A plastic cooling fan, 64 mm across, is moulded over this hub and driven by a motor shaft at 18,000 rpm.
- Shaft end: 11.97 mm across with two flats 9.94 mm apart, 10 mm long, starting at the flat face of a locknut.
- An M5 screw in the shaft's end clamps the hub against the locknut through a washer, 15 mm across.
- The clamping force must not pass through plastic, which would creep.
- The fan must neither turn nor slide on the hub; it takes about 0.03 N·m.
- The fan's design leaves 20 mm across for the hub.
- It must go on and off by hand for service, and run true.
- 3,000 a year.

Metal takes the clamping here and plastic only the air load. The hub is a plain sleeve of 6061-T6, light and easily cut, turned from bar and broached. It is 18 mm across, so the 15 mm washer lies wholly on metal, and its knurled outside gives the moulded fan a grip.

At 10.2 mm it is 0.2 mm longer than the shaft's seat. The washer therefore lands on the hub and not on the shaft's end, and the screw clamps the hub hard against the locknut.

The bore is 12 mm with flats 10 mm apart. That leaves 0.03 mm on the diameter, close enough to run true and still slide on by hand, and 0.06 mm across the flats. The flats carry the torque if the clamping ever loosens.

The part in OpenSCAD (millimetres):

```openscad
// Fan hub. Knurled outside; the fan is moulded over it.

$fn = 96;

SHAFT_END = 196.5;
HUB_BORE = 12;
HUB_FLATS = 10;
FAN_X = 186.5;
HUB_D = 18;
HUB_L = SHAFT_END - FAN_X + 0.2;
eps = 0.01;

module hub_bore() {
    intersection() {
        circle(d = HUB_BORE);
        square([2 * HUB_BORE, HUB_FLATS], center = true);
    }
}

module hub() {
    difference() {
        cylinder(d = HUB_D, h = HUB_L);
        translate([0, 0, -eps])
            linear_extrude(HUB_L + 2 * eps)
                hub_bore();
    }
}

hub();
```
